The outside of an air shower's entry door has no projecting handle, so gloved fingers need a hold in the underside of its middle rail. That rail is a box tube 30 deep with a 1.2 wall. Its lower wall has a slot of 141 x 25.2 with corners of radius 2, centred 13.8 behind the outer face, and a cross pin inside the tube leaves 52 of height above the underside. The user pulls outward with up to 50 N. Sweat, dust and isopropanol get in, and none of it may reach the inside of the tube. One per door set makes 500 a year.

A closed pocket gives the fingers a hold and seals the tube at once. It is a small tray of 0.8 mm stainless 304, 140 x 25 and 30 high, set upside down in the slot and welded to the rail.

Its length takes four gloved fingers side by side. The thin sheet leaves a mouth of 23.4 and 29.2 of depth, enough for fingertips, and stays well below the cross pin. The slot is larger by 0.5 at each end and 0.1 at each long side, so the pocket drops in before welding.

The pull of 50 N lands on the pocket's front wall. That wall lies 0.1 behind the tube's own front wall and leans on it, so 0.8 mm is enough.

The blank is laser-cut. Walls 30 high round a floor 25 wide leave no room for ordinary tools, so it is folded over a mandrel. The corners are then welded shut, and ground outside to a radius of 1.5: left square, they would foul the slot's rounded corners by 0.4.

The model, in CadQuery:

```python
"""Finger pull."""

import cadquery as cq

THIN_T = 0.8
CORNER_GAP = 0.15  # each flange of a tray stops short of its neighbour
PULL = (140, 25, 30)


def channel(plane, width, height, t):
    """Section of a folded channel; inner radii are one thickness."""
    return (
        cq.Workplane(plane)
        .moveTo(-width / 2, height)
        .lineTo(-width / 2, 2 * t)
        .tangentArcPoint((2 * t, -2 * t))
        .lineTo(width / 2 - 2 * t, 0)
        .tangentArcPoint((2 * t, 2 * t))
        .lineTo(width / 2, height)
        .lineTo(width / 2 - t, height)
        .lineTo(width / 2 - t, 2 * t)
        .tangentArcPoint((-t, -t))
        .lineTo(-width / 2 + 2 * t, t)
        .tangentArcPoint((-t, t))
        .lineTo(-width / 2 + t, height)
        .close()
    )


def folded(plane, across, along, height, t):
    """Channel with its two flanges drawn out towards the corners."""
    flanges = (
        cq.Workplane(plane)
        .pushPoints([(-(across - t) / 2, height / 2 + t), ((across - t) / 2, height / 2 + t)])
        .rect(t, height - 2 * t)
        .extrude(along / 2 - t - CORNER_GAP, both=True)
    )
    return channel(plane, across, height, t).extrude(along / 2 - 2 * t, both=True).union(flanges)


def tray(length, width, height, t):
    """Sheet on z = 0 with four flanges folded up, corner to corner."""
    return folded("XZ", length, width, height, t).union(folded("YZ", width, length, height, t))


result = tray(*PULL, THIN_T)
```
